A robot cart carries its 8 kg battery in a steel channel, and this part stops the battery from sliding forward when the cart hits something; allow 400 N. The channel is 179.4 mm wide inside, with 2.5 mm inside radii along its floor, and is welded and painted as one chassis. The battery, 176 mm wide and 120 mm high, leans on two foam pads, each 25 mm wide and 80 mm high, centred 70 mm either side of the middle and 60 mm above the floor, while a cable bundle must pass forward from 125 mm above the floor upward. We need 500 a year.

The part only has to be a wall across the channel, so a flat laser-cut blank does it without a bend. Mild steel, 2.28 mm thick, welds straight to the channel and is painted with it.

The blank is 179.4 mm wide and touches both side walls, where the welds carry the 400 N. Its lower corners are cut off by 6 mm, so they clear the 2.5 mm bend radii and the plate sits down on the floor. It is 112 mm high. That backs the pads, which end at 100 mm, and stays 13 mm below the cable bundle.

A window of 100 x 56 mm in the middle takes out 0.1 kg. It ends 50 mm from the centre, and the pads begin at 57.5 mm, so each pad keeps solid metal behind its whole face.

CAD program (FreeCAD, mm):

```python
"""Partition, drawn lying flat: Y is the height above the channel's floor, and X runs across from the channel's middle."""

import FreeCAD as App
import Part
from FreeCAD import Vector

T_MID = 2.28
TUNNEL_X = 92
BATTERY = (176, 380, 120)

x, high, clip = TUNNEL_X - T_MID, BATTERY[2] - 8, 6
points = [(clip - x, 0), (x - clip, 0), (x, clip), (x, high), (-x, high), (-x, clip)]
outline = Part.makePolygon([Vector(px, py, 0) for px, py in points + points[:1]])
part = Part.Face(outline).extrude(Vector(0, 0, T_MID))

w, h, radius = 100, 56, 12
pane = Part.makeBox(w, h, T_MID, Vector(-w / 2, high / 2 - h / 2, 0))
corners = [e for e in pane.Edges if abs(e.Length - T_MID) < 1e-6]
part = part.cut(pane.makeFillet(radius, corners))

result = part
Part.show(result)
```
